- Holds a small geared servo motor upright inside a robot's arm, shaft down. A toothed belt leads from its pulley to another 220 mm away.
- Datum: the motor's axis, with x along the belt.
- The gearhead has a 26 mm pilot and four M3 threads on a 34 mm circle, at 45° to x.
- Four posts, 10 mm in diameter, stand at x ±29, y ±44, each with an M4 screw from above.
- The motor must shift at least 1 mm each way along x, to tension the belt.
- Peak torque 11 N m; the pulley's pitch radius is 35 mm.
- Room: x from −45 to 65, y ±55.
- Closed, dry housing. 20 a year.

At peak torque the belt pulls with 11 / 0.035 = 314 N, and the motor twists the plate with 11 N m. On the posts' 53 mm radius that twist is 209 N, shared by four screws. Their friction holds both, so no dowels are needed.

A flat plate of 5 mm aluminium 6061-T6 is enough, 76 × 100 mm with rounded corners. It reaches 9 mm past the post centres in x and 6 mm in y, so each post is fully covered. That stays inside the room even when the motor is shifted.

The four post holes are slots, 4.5 mm wide with 1.5 mm of travel each way along the belt. Putting the slots here keeps the gearhead centred in its 26.2 mm bore while the belt is tensioned.

The outline, bore and slots are laser cut. The four M3 clearance holes are drilled in a jig, and tumbling removes the burrs.

The model, in build123d:

```python
"""Roll motor mount."""

import math
from build123d import *

MOUNT_T = 5
POSTS = (29, 44)
GEARHEAD_BOLTS = 34
CLEAR = {3: 3.4, 4: 4.5, 5: 5.5, 6: 6.6, 8: 9, 10: 11}
X = Vector(1, 0, 0)
Z = Vector(0, 0, 1)
CUT = Mode.SUBTRACT


def polar(r, degrees, z=0):
    return Vector(r * math.cos(math.radians(degrees)), r * math.sin(math.radians(degrees)), z)


def circle_of(count, d, z=0, start=0, x=0):
    return [polar(d / 2, start + 360 * k / count, z) + X * x for k in range(count)]


def aim(at, towards):
    """A place at a point, with its z axis that way."""
    return Plane(origin=at, z_dir=towards).location


def outline(points, plane=Plane.XY, r=0):
    with BuildSketch(plane) as s:
        Polygon(*points, align=None)
        if r:
            fillet(s.vertices(), r)
    return s.sketch


def rounded(x0, x1, y0, y1, r, plane=Plane.XY):
    return outline([(x0, y0), (x1, y0), (x1, y1), (x0, y1)], plane, r)


def slot(a, b, width, plane=Plane.XY):
    a, b = Vector(a), Vector(b)
    with BuildSketch(plane) as s:
        SlotCenterPoint((a + b) / 2, b, width)
    return s.sketch


def rod(d, spots, towards, length, mode=Mode.ADD):
    with Locations(*[aim(s, towards) for s in spots]):
        Cylinder(d / 2, length, align=(Align.CENTER, Align.CENTER, Align.MIN), mode=mode)


def disc(d, z0, z1, mode=Mode.ADD, x=0):
    rod(d, [(x, 0, z0)], Z, z1 - z0, mode)


def drill(d, spots, towards, depth):
    rod(d, spots, towards, depth, CUT)


def motor_mount(bore, m, bolts):
    a, b = POSTS
    extrude(rounded(-a - 9, a + 9, -b - 6, b + 6, 5), MOUNT_T)
    disc(bore + 0.2, 0, MOUNT_T, CUT)
    drill(CLEAR[m], circle_of(4, bolts, start=45), Z, MOUNT_T)
    for x in (-a, a):   # the slots set the belt's tension
        for y in (-b, b):
            extrude(slot((x - 1.5, y), (x + 1.5, y), CLEAR[4]), MOUNT_T, mode=CUT)


with BuildPart() as p:
    motor_mount(26, 3, GEARHEAD_BOLTS)

result = p.part
```
